Right half of a toy excavator's boom, 50,000 a year. Coordinates (y,z) in side view; x outward from the seam, mm.

- Root: Ø4 pin at (−22,88), in a body slot of half-width 18.8. Swing −9 to 33°.
- Toothed sector on the pin, 6 thick across the seam, with a 7.1 square hole; it drives with 0.5 N m. Its toothed rim reaches 24.6 from the pin's axis and runs from 205° to 265°, counted from y toward z.
- Left half: bosses with Ø4.2 spigots, 1 high, and 2.6 screw pilots at (−19.5,99.5), (18,130), (72,146), (132,140).
- Stick at (159,137): friction ring bears at x10.4; Ø4.6 spigot to x13.7, then a Ø6 washer. Swing −10 to 65°.
- Stick ram: eye 8 wide, hole 3.2, centred on the seam at (67,176).
- Lift ram: Ø3 pin at (44,149); eye from x19 to 27.
- Three hose clips on the back near (−7,124), (28,160), (129,154): 3 × 3 necks across the seam.

A child may push 10 N at the bucket, 250 from the root.

A closed box resists a child's push best for its weight, and two ABS half shells make one without a core that cannot be pulled out. The flank is 1.8 mm thick inside a 2.4 mm border. It narrows by 1.8° from the root toward the stick.

The root boss ends in a 7 mm square key for the sector, so torque does not hang on the pin. Notches in the seam let the sector and the clip necks through.

Four wells sink the screw heads. Scatter between two mouldings must not jam the spigots: the first hole is 4.3 mm and locates, the last is a slot that only sets the angle, and the two between are 5 mm.

At the tip a cheek starts at x 10.4, as the ring needs, and a boss around the pivot bears the spigot in a 4.8 mm hole. A lug on the back carries half of the stick ram's pin as a moulded stud. The lift ram's steel pin is pressed into a 2.95 mm hole in a boss.

The model, in CadQuery:

```python
"""Right boom shell. X and Y here are the brief's y and z; Z is its x, outward from the seam at Z = 0."""

import math
import cadquery as cq

WALL = 2
THIN = 1.6
DRAFT, FINE, SHUT = 1, 0.6, 3.2  # degrees, on walls, on ribs, posts and bores, and where a mould's halves shut on each other
THIN_COVE = THIN / 2
SLOT_PLAY = 0.8
PLAY = 0.2
TIGHT = 0.05
CLEAR, WELL, REGISTER = 2.9, 5.6, 4.2  # for 2.6 tapping screws, and the spigot on a boss that locates a shell
FACE = 3
BOOM_PIVOT = (-22, 88)
STICK_PIVOT = (159, 137)
BOOM_RAM_HEAD = (44, 149)
STICK_RAM_FOOT = (67, 176)
BOOM_SIDE = [(-42.5, 87.8, 14.4), (-21.8, 67.5, 14.4), (38, 128, 42), (149, 127.3), (151, 150.3), (38.5, 171.2, 42)]
BOOM_HALF = 17.5
BOOM_TAPER = 1.8
BOOM_PIN = 4
SLOT_HALF = 18.8
BOOM_LUG, BOOM_CHEEK = [(55, 163), (82, 159), (66.8, 184.5, 4.2)], [(147, 125.6), (168.5, 125.6, 11), (168.5, 148.6, 11), (147, 148.6)]
BOOM_SCREWS = [(-19.5, 99.5), (18, 130), (72, 146), (132, 140)]
CLIPS = [(-7, 124), (28, 160), (129, 154)]  # on the boom's back
CHEEK = 10.4
SPIGOT = 4.6
SPIGOT_END = 13.7
PIN = 3
EYE_WIDTH = 8
FORK = 4.3
RAM_X = 23
MESH_ANGLE = 246  # from the boom's pivot to its pinion


def tan(degrees):
    return math.tan(math.radians(degrees))


def polar(radius, degrees, about=(0, 0)):
    return about[0] + radius * math.cos(math.radians(degrees)), about[1] + radius * math.sin(math.radians(degrees))


def bearing(a, b):
    return math.degrees(math.atan2(b[1] - a[1], b[0] - a[0]))


def winding(points):
    return math.copysign(1, sum(a[0] * b[1] - a[1] * b[0] for a, b in zip(points, points[1:] + points[:1])))


def outline(points, height=0):
    """A closed wire through corners (x, y) or (x, y, radius), at a height."""
    points = points if winding(points) > 0 else points[::-1]
    sketch = cq.Workplane("XY", origin=(0, 0, height))
    for k, (x, y, *radius) in enumerate(points):
        go = sketch.lineTo if k else sketch.moveTo
        if not radius:
            sketch = go(x, y)
            continue
        p, r = cq.Vector(x, y), radius[0]
        a, b = ((cq.Vector(*points[(k + step) % len(points)][:2]) - p).normalized() for step in (-1, 1))
        half_angle = a.getAngle(b) / 2
        start = p + a * (r / math.tan(half_angle))
        middle = p + (a + b).normalized() * (r * (1 / math.sin(half_angle) - 1))
        end = p + b * (r / math.tan(half_angle))
        sketch = go(start.x, start.y).threePointArc((middle.x, middle.y), (end.x, end.y))
    return sketch.close()


def inset(points, by):
    """The same corners, with every side moved inward."""
    way, moved = winding(points), []
    for k, (x, y, *radius) in enumerate(points):
        p = cq.Vector(x, y)
        a = (p - cq.Vector(*points[k - 1][:2])).normalized()
        b = (cq.Vector(*points[(k + 1) % len(points)][:2]) - p).normalized()
        step = cq.Vector(-a.y - b.y, a.x + b.x) * (way * by / (1 + a.dot(b)))
        moved.append((x + step.x, y + step.y, *(max(r - math.copysign(1, way * a.cross(b).z) * by, 0.2) for r in radius)))
    return moved


def rect(x0, x1, y0, y1, *radius):
    return [(x0, y0, *radius), (x1, y0, *radius), (x1, y1, *radius), (x0, y1, *radius)]


def hexagon(flats, at=(0, 0)):
    return [polar(flats / math.sqrt(3), 60 * k, at) for k in range(6)]


def pad(points, start, end, draft=0):
    """The outline drawn from one height to another; with draft it narrows on the way."""
    if not draft:
        return outline(points, start).extrude(end - start)
    ends = outline(points, start), outline(inset(points, abs(end - start) * tan(draft)), end)
    return cq.Workplane(obj=cq.Solid.makeLoft([wire.val() for wire in ends], True))


def opening(points, low, top):
    """A notch whose outline holds at its top. It widens downward, so that the steel which forms it shuts at an angle."""
    return pad(inset(points, (low - top) * tan(SHUT)), low, top, SHUT)


def post(at, start, end, d, draft=0):
    """A round post or bore; d holds at its end, and with draft it is wider at its start."""
    base, way = cq.Vector(*at, start), cq.Vector(0, 0, math.copysign(1, end - start))
    length = abs(end - start)
    if draft:
        return cq.Workplane(obj=cq.Solid.makeCone(d / 2 + length * tan(draft), d / 2, length, base, way))
    return cq.Workplane(obj=cq.Solid.makeCylinder(d / 2, length, base, way))


def half(x):
    """The depth of the boom's side, which narrows toward the tip."""
    return BOOM_HALF - (x - BOOM_PIVOT[0]) * tan(BOOM_TAPER)


def boom_flank(low, high):
    """What lies between two depths over the boom's side."""
    return (
        cq.Workplane("XZ", origin=(0, 200, 0))
        .polyline([(-60, half(-60) + low), (180, half(180) + low), (180, half(180) + high), (-60, half(-60) + high)])
        .close()
        .extrude(160)
    )


def clip_seats():
    """Where the hose clips stand on the boom's back, and which way the back runs there."""
    seats, edges = [], outline(BOOM_SIDE).val().Edges()
    for clip in CLIPS:
        near = cq.Vector(*clip)
        edge = min(edges, key=lambda edge: edge.distance(cq.Vertex.makeVertex(*clip, 0)))
        if edge.geomType() == "LINE":
            start, way = edge.startPoint(), edge.tangentAt(0)
            at = start + way * (near - start).dot(way)
        else:
            out = (near - edge.arcCenter()).normalized()
            at = edge.arcCenter() + out * edge.radius()
            way = cq.Vector(-out.y, out.x)
        seats.append((at, way * math.copysign(1, way.x)))
    return seats


def boom_notches():
    """Openings in the seam, for the sector and the clips."""
    fan = [polar(r, angle, BOOM_PIVOT) for r, angle in ((9, MESH_ANGLE - 62), (24, MESH_ANGLE - 50), (26, MESH_ANGLE - 10), (24, MESH_ANGLE + 30), (9, MESH_ANGLE + 42))]
    necks = [
        [(at.x - way.y * away + way.x * along, at.y + way.x * away + way.y * along) for away, along in rect(-4, 2, -1.6, 1.6)]
        for at, way in clip_seats()
    ]
    return [opening(fan, -1, FACE + 0.3), *(opening(neck, -1, 1.6) for neck in necks)]


def boom_mouth():
    """The boom's side view, run on past its open tip."""
    side = inset(BOOM_SIDE, WALL - 0.2)
    for tip, before in ((3, 2), (4, 5)):
        side[tip] = polar(5, bearing(side[before], side[tip]), side[tip])
    return side


collar = [(143.8, 126.5), (149, 126.5), (151, 151.1), (146, 152)]

shell = pad(BOOM_SIDE, 0, 20, DRAFT).intersect(boom_flank(-30, 0.6))
shell = shell.cut(pad(inset(BOOM_SIDE, 2.4), 5, 25).intersect(boom_flank(0, 5)))
shell = shell.union(pad(collar, 0, 13.5, DRAFT)).union(pad(BOOM_LUG, FORK, FORK + 2.2))

# A hollow with all its corners rounded, but those of its mouth
room = pad(boom_mouth(), -0.01, 20, DRAFT).intersect(boom_flank(-30, 0.2 - WALL))
room = room.faces(">Z or >X").edges("not <Z").fillet(THIN_COVE)
shell = shell.cut(room)

# Cheek for the stick's pivot, with a moulded hexagon head
thick = pad(BOOM_CHEEK, CHEEK, CHEEK + 2.3).intersect(pad(rect(140, 175, STICK_PIVOT[1] - 8.5, STICK_PIVOT[1] + 9.5), 0, 20))
shell = (
    shell.union(pad(BOOM_CHEEK, CHEEK, CHEEK + 1.9))
    .union(thick)
    .union(post(STICK_PIVOT, CHEEK + 1, 14.4, 12))
    .union(pad(hexagon(8.4, STICK_PIVOT), 14, 16.4))
)

# A moulded hexagon head on its washer, and the pin behind it
shell = (
    shell.union(post(STICK_RAM_FOOT, FORK + 1.2, FORK + 3.2, 6.5, DRAFT))
    .union(pad(hexagon(4.2, STICK_RAM_FOOT), FORK + 3.2, FORK + 4.4, DRAFT))
    .union(post(STICK_RAM_FOOT, FORK + 1, 0, PIN - 2 * (FORK + 1) * tan(FINE), FINE))
)

shell = shell.union(post(BOOM_RAM_HEAD, 14.5, RAM_X - EYE_WIDTH / 2 - 0.15, 8, 14)).union(post(BOOM_RAM_HEAD, 15, 12.4, 6))
for notch in boom_notches():
    shell = shell.cut(notch)

# Root boss with a square key for the sector
key = [(BOOM_PIVOT[0] + x, BOOM_PIVOT[1] + y, 0.6) for x, y in rect(-3.5, 3.5, -3.5, 3.5)]
shell = (
    shell.union(post(BOOM_PIVOT, BOOM_HALF - 1, FACE + 0.05, 10.2, FINE))
    .union(post(BOOM_PIVOT, BOOM_HALF - 1, SLOT_HALF - 0.25, 10))
    .union(pad(key, FACE + 0.1, 0.1))
)

# Bosses with counterbored wells for the screws that close two shells
for at in BOOM_SCREWS:
    shell = shell.union(post(at, half(at[0]) - 0.5, 0, WELL + 2.4, DRAFT))
for at in BOOM_SCREWS:
    shell = shell.cut(post(at, 25, THIN + 1, WELL, FINE)).cut(post(at, -1, 5, CLEAR))

# The first spigot locates the shells, the last clocks them in a slot, and those between have room all round.
first, *between, last = BOOM_SCREWS
clocking = (
    cq.Workplane("XY", origin=(*last, -1))
    .slot2D(SLOT_PLAY + REGISTER + 0.1, REGISTER + 0.1, bearing(last, first))
    .extrude(2)
)
shell = shell.cut(post(first, -1, 1, REGISTER + 0.1)).cut(clocking)
for at in between:
    shell = shell.cut(post(at, -1, 1, REGISTER + SLOT_PLAY))

shell = (
    shell.cut(post(BOOM_PIVOT, -1, SLOT_HALF, BOOM_PIN + PLAY, FINE))
    .cut(post(BOOM_RAM_HEAD, 10, 20, PIN - TIGHT))
    .cut(post(STICK_PIVOT, CHEEK, SPIGOT_END, SPIGOT + PLAY, FINE))
    .cut(post(STICK_PIVOT, SPIGOT_END - 0.1, 17, 6.2))
)

result = shell
```
